A router's side wall stands on hollow columns of 10 mm steel plate. Each column's front plate leans back as it rises, then turns upright. This part braces the four walls at that bend.

- Inside the column it meets two side plates 780 mm apart, and the back and front plates 650 mm apart.
- Heights from the column's base: the bend is at 1,745 mm and this part's underside at 1,755 mm. Two bolt openings in the front plate begin at 1,810 mm and stay free.
- The front plate turns by 13.6°. At the worst it pushes about 4 kN level against this part's front edge.
- Dry, indoors, closed in for good.
- 96 a year.

The part is a diaphragm. It takes the level push at the bend and hands it to the side plates, so the front plate need not bend across its 780 mm width.

I cut it by laser from S235 plate as a plain 780 x 650 mm rectangle that touches all four walls. Strength hardly matters: across the hole, 4,000 N / (580 x 10 mm) is 0.7 MPa. The thickness is therefore 10 mm, the same as the column's walls, so one plate stock serves and the welds join equal thicknesses. At 10 mm its top lies at 1,765 mm, 45 mm below the bolt openings.

A 200 mm hole in the middle takes out 2.5 kg where the plate does little.

The part in OpenSCAD (millimetres):

```openscad
// Column upper rib. Z = 0 is its underside, 1,755 mm above the column's base.

$fn = 192;

WALL = 10;
MANHOLE_D = 200;
COLUMN_W = 800;
COLUMN_NECK = 335;

COLUMN_INSIDE = COLUMN_W - 2 * WALL;

eps = 0.01;

module rib() {
    difference() {
        translate([0, 0, WALL / 2])
            cube([COLUMN_INSIDE, 2 * (COLUMN_NECK - WALL), WALL], center = true);
        translate([0, 0, -eps])
            cylinder(d = MANHOLE_D, h = WALL + 2 * eps);
    }
}

rib();
```
